Above the relief valve of a vacuum booster the casing has a service opening. This part closes it and holds the valve's guide rod. Datum: the joint face.

- Casing: flat face with a 130 mm opening and four tapped M10 holes on a 131 square. It has no seal groove; the O-ring is 140 × 3.55.
- The rod hangs on the opening's axis. It screws in from outside with an M16 × 1.5 thread and seals under its head.
- A rubber buffer on the rod bears against this part 6 mm below the joint. That height sets the valve's lift.
- The inlet's flange, 225 mm across, stands at the same level with its centre 196 from the opening's.
- 1 bar outside, vacuum within.
- It comes off whenever the valve is serviced.
- 300 a year.

The lid closes the opening, centres the rod and sets the lift. I cut it from S235 plate and turn the spigot; outline and seal groove are milled.

The plate is 166 mm square. Its edge lies 83 mm from the axis, and the inlet flange begins at 83.5. It is 12 mm thick. Over the 130 opening, 1 bar gives about 1.24 × 0.1 × (65/12)² = 4 MPa. Even doubled by the central hole, that is little for this steel.

The spigot is 129.9 mm across, so the rod's thread comes within 0.05 mm of the opening's axis each time the lid goes back. It reaches 6 mm down, where the buffer must bear, and gives the M16 thread 18 mm of metal.

The O-ring groove starts at 140 mm, between the opening and the four holes of 11. It is 2.7 mm deep, which squeezes the cord by 24%.

The model, in CadQuery:

```python
"""Valve lid."""

import cadquery as cq

BREAK = 0.5
VALVE_OPENING = 130
ROD_SCREW = 16
LID_W, LID_T, LID_SPIGOT, LID_PITCH, LID_RING = 166, 12, 6, 131, 140
LID_CORNER, LID_EDGE, LID_PILOT = 7, 3, VALVE_OPENING - 0.1
SLEEVE_CORD, THIN_CORD, CORD, PORT_CORD = 1.8, 2.65, 3.55, 5.3  # cords of ISO 3601 O-rings, squeezed 22 to 25%
GROOVES = {SLEEVE_CORD: (2.4, 1.4), THIN_CORD: (3.6, 2.0), CORD: (4.8, 2.7), PORT_CORD: (7.0, 4.0)}  # width and depth
CLEAR = {4: 4.5, 5: 5.5, 6: 6.6, 8: 9, 10: 11, 12: 13.5}


def ring_groove(bore, cord):
    """A face groove for an O-ring."""
    wide, deep = GROOVES[cord]
    return cq.Workplane("XY").circle(bore / 2 + wide).circle(bore / 2).extrude(deep)


spigot = (
    cq.Workplane("XY")
    .circle(LID_PILOT / 2)
    .extrude(-LID_SPIGOT)
    .faces("<Z")
    .edges()
    .chamfer(BREAK)
)

result = (
    cq.Workplane("XY")
    .box(LID_W, LID_W, LID_T, centered=(True, True, False))
    .edges("|Z")
    .fillet(LID_CORNER)
    .faces(">Z")
    .edges()
    .fillet(LID_EDGE)
    .union(spigot)
    .cut(ring_groove(LID_RING, CORD))
    .faces(">Z")
    .workplane(origin=(0, 0, LID_T))
    .rarray(LID_PITCH, LID_PITCH, 2, 2)
    .hole(CLEAR[10])
    .faces(">Z")
    .workplane(origin=(0, 0, LID_T))
    .hole(ROD_SCREW)  # M16 x 1.5
)
```
